- Two of these hold a quadcopter's controller board to the flat deck below and keep rotor vibration, about 350 Hz in hover, from its gyro.
- Board: 33.5 × 25 × 1 mm, 2.8 g with its sockets. Datum: its centre, x aft.
- Solder legs stand 1 mm out of its underside at y ±8, between x −6 and 7.3. They must not touch the deck.
- Wire holes: x −15.4, y −6; and x 14.6, y 4.2 and 7.
- A strap crosses the deck from x −7 to 6 and must stay free.
- Stops on the deck, flat up to 3 mm above it, must still meet at least half of the board's edge.
- A crash loads the board with 16 times its weight.
- 100 pads a year, for dry use.

The pad must both hold and damp, so it is cut from self-adhesive foam tape, with no screws to carry vibration past it.

Thickness is bounded on both sides. The solder legs need more than 1 mm, and stops that are flat up to 3 mm meet half of a 1 mm edge only if the foam is no thicker than 2.5 mm. Tape of 2 mm leaves 1 mm under the legs.

In plan each pad is 5 × 10 mm, with the 5 mm lengthwise. One fits ahead of the strap and one behind it, at x −12.4 and 9.7. The rear one clears the strap's band by 1.2 mm and the battery wire holes by 1.8 mm. Reaching only to y ±5, both stay off the solder legs.

The crash load is 0.0028 × 9.81 × 16 = 0.44 N. Over 100 mm² of tape that is 4 kPa, which is little for an adhesive foam. The corners are rounded to 0.5 mm.

Not every foam tape damps here. The pads weaken the 350 Hz only if the board's own bounce on them lies below 350 / √2 = 247 Hz. For 2.8 g on 100 mm² of 2 mm foam, that takes a modulus below (2π × 247)² × 0.0028 × 0.002 / 0.0001 = 0.13 MPa. A firm tape of 0.3 MPa would bounce at about 370 Hz and magnify the vibration. The tape to order is therefore a soft open-cell polyurethane foam with a dynamic modulus of at most 0.07 MPa: the board then bounces at 178 Hz, and about a third of the vibration gets through. The modulus alone does not keep the legs off the deck in a crash. Open-cell foam buckles at about 5% compression, here near 0.05 × 70 = 3.5 kPa, and the crash brings 4.4 kPa. The tape must therefore also bear at least 5 kPa at 40% compression: it then gives by less than 0.8 mm, and the legs keep at least 0.2 mm of their 1 mm.

The model, in build123d:

```python
"""Controller pad."""

from build123d import *

FOAM_L, FOAM_W, FOAM_T = 10, 5, 2
PAD_R = 0.5
length = FOAM_W
width = FOAM_L
thickness = FOAM_T
radius = PAD_R

with BuildPart() as foam:
    with BuildSketch():
        RectangleRounded(length, width, radius)
    extrude(amount=thickness)

result = foam.part
```
